Three of these posts stand between the magnet of a motor's holding brake and its fixed friction plate. They set the distance, and a sliding armature is guided on them and kept from turning.

Between the two faces lie an armature of 3.20 mm and a friction disc of 3.00 mm, and an air gap of 0.12 mm must remain, within 0.03 mm over all parts. An M3 screw passes through each post, 21.5 mm from the shaft axis, and clamps it with about 1.8 kN. The magnet's pole under it is a ring from 37.4 to 50 mm across. The armature's notches will be cut 0.15 mm wider than the post.

Braking pushes each post sideways with about 16 N. The armature moves 0.12 mm at every release, dry and warm. 15,000 a year.

Length is what matters here: 0.12 + 3.20 + 3.00 = 6.32 mm. The post is turned from bar and faced to that size.

I choose 303 stainless steel. It is practically non-magnetic, so the magnet doesn't pull the armature sideways against its guides, and it won't rust where the armature slides dry.

An outside diameter of 5 mm stays within the 6.3 mm wide pole ring, 0.3 mm from its inner edge. The 3.2 mm bore clears the M3 screw. Under 1.8 kN the post shortens by 1,800 × 6.32 / (11.6 × 193,000) = 0.005 mm, small against the gap's tolerance. The edges are broken by only 0.15 mm, to keep the end faces large. They still see about 230 MPa, the highest stress in the part. Annealed 303 may yield from 190 MPa, and the post would lose length, so the bar must be cold-drawn, with a yield strength of at least 400 MPa. Even then the screws mustn't be overtightened.

The part in build123d (millimetres):

```python
"""Brake spacer."""

from build123d import *

LEAD_IN = 0.3
AIR_GAP = 0.12
ARMATURE_T = 3.2
DISC_T = 3
SPACER_D, SPACER_BORE, SPACER_L = 5, 3.2, AIR_GAP + ARMATURE_T + DISC_T


def broken(contour):
    """The contour's points, with two for each broken corner."""
    points = []
    for k, (r, z, *edge) in enumerate(contour):
        if not edge:
            points.append((r, z))
            continue
        for other in (contour[k - 1], contour[(k + 1) % len(contour)]):
            step = (Vector(*other[:2]) - Vector(r, z)).normalized() * edge[0]
            points.append((r + step.X, z + step.Y))
    return points


def half_section(contour):
    """The closed contour as a sketch to revolve about z."""
    with BuildSketch(Plane.XZ) as sketch:
        with BuildLine():
            Polyline(broken(contour), close=True)
        make_face()
    return sketch.sketch


def bush(bore, outside, length, edge=LEAD_IN):
    """Contour of a plain ring from z = 0 back to -length."""
    return [(bore / 2, 0, edge), (outside / 2, 0, edge), (outside / 2, -length, edge), (bore / 2, -length, edge)]


BRAKE_SPACER = bush(SPACER_BORE, SPACER_D, SPACER_L, 0.15)

with BuildPart() as spacer:
    revolve(half_section(BRAKE_SPACER), Axis.Z)

result = spacer.part
```
